Four of these guide the two tool slides in a plotter's head, which makes 80,000 a year. Nobody will oil them, and paper dust gets in.

Measure from the top of the frame's floor, z = 0. The floor is 3.5 mm thick and has a reamed 3 mm bore. The frame's roof lies from z = 90.1 to 93.3 and has a reamed 4 mm bore in line. Both are glass-filled plastic. A steel bracket later covers the roof at z = 93.5.

Between floor and roof, four PTFE-lined bushes with a 4 mm bore run on the rod, with a spring between two of them. The rod goes in last, from above, through roof, bushes and spring.

At full tool force each rod takes two opposite side loads of 12 N, 50 mm apart. The lower is never more than about 30 mm from the floor, nor the upper from the roof. The rod must not rattle in the frame.

The order of assembly shapes this rod: whatever enters first must be thinnest. The foot is 3.02 mm and presses into the floor's 3 mm bore. The shank is 3.98 mm, so it drops through the roof and runs in the bushes with 0.02 mm of play. Only the last 3 mm, the head, is 4.02 mm and tight in the roof.

The shoulder between foot and shank stands on the floor and sets the height. The rod's top ends at z = 93.2, and the bracket keeps it from creeping out. A relief 0.6 mm long at the foot's upper end gives the grinding wheel its run-out.

Stainless 420 is turned, hardened to 50 HRC and ground, for a smooth surface that resists rust and wear under dry bushes.

Bending is mild. The end reaction is 12.25 x 50/90 = 6.8 N; at 30 mm it gives 204 N mm, or 33 MPa on a 3.98 mm rod.

The model, in CadQuery:

```python
"""Lift rod. Head and foot are pressed into the frame. Its shoulder, at z = 0, stands on the frame's floor, and the top bracket shuts it in."""

import cadquery as cq

ROD_D = 4
ROD_PLAY = 0.02
ROD_CHAMFER = 0.3
ROD_SHOULDER = 0.2
ROD_FOOT_D = 3
ROD_FOOT_L = 3.5
ROD_Z = (125.8, 219)
ROD_PRESS, ROD_HEAD_L, ROD_RELIEF, ROD_RELIEF_L, ROD_RELIEF_RAMP = 0.02, 3, 0.1, 0.6, 0.3  # head and foot are tight in the frame; the relief is the grinding wheel's run-out


def turned(profile):
    """A half section (r, z), revolved about z."""
    return cq.Workplane("XZ").polyline(profile).close().revolve(360, (0, 0), (0, 1))


r, head, foot, c, length = (ROD_D - ROD_PLAY) / 2, (ROD_D + ROD_PRESS) / 2, (ROD_FOOT_D + ROD_PRESS) / 2, ROD_CHAMFER, ROD_Z[1] - ROD_Z[0]
rod = turned([(0, -ROD_FOOT_L), (foot - c, -ROD_FOOT_L), (foot, c - ROD_FOOT_L), (foot, -ROD_RELIEF_L - ROD_RELIEF_RAMP), (foot - ROD_RELIEF, -ROD_RELIEF_L), (foot - ROD_RELIEF, 0),
              (r - ROD_SHOULDER, 0), (r, ROD_SHOULDER), (r, length - ROD_HEAD_L), (head, length - ROD_HEAD_L), (head, length - c), (head - c, length), (0, length)])

result = rod
```
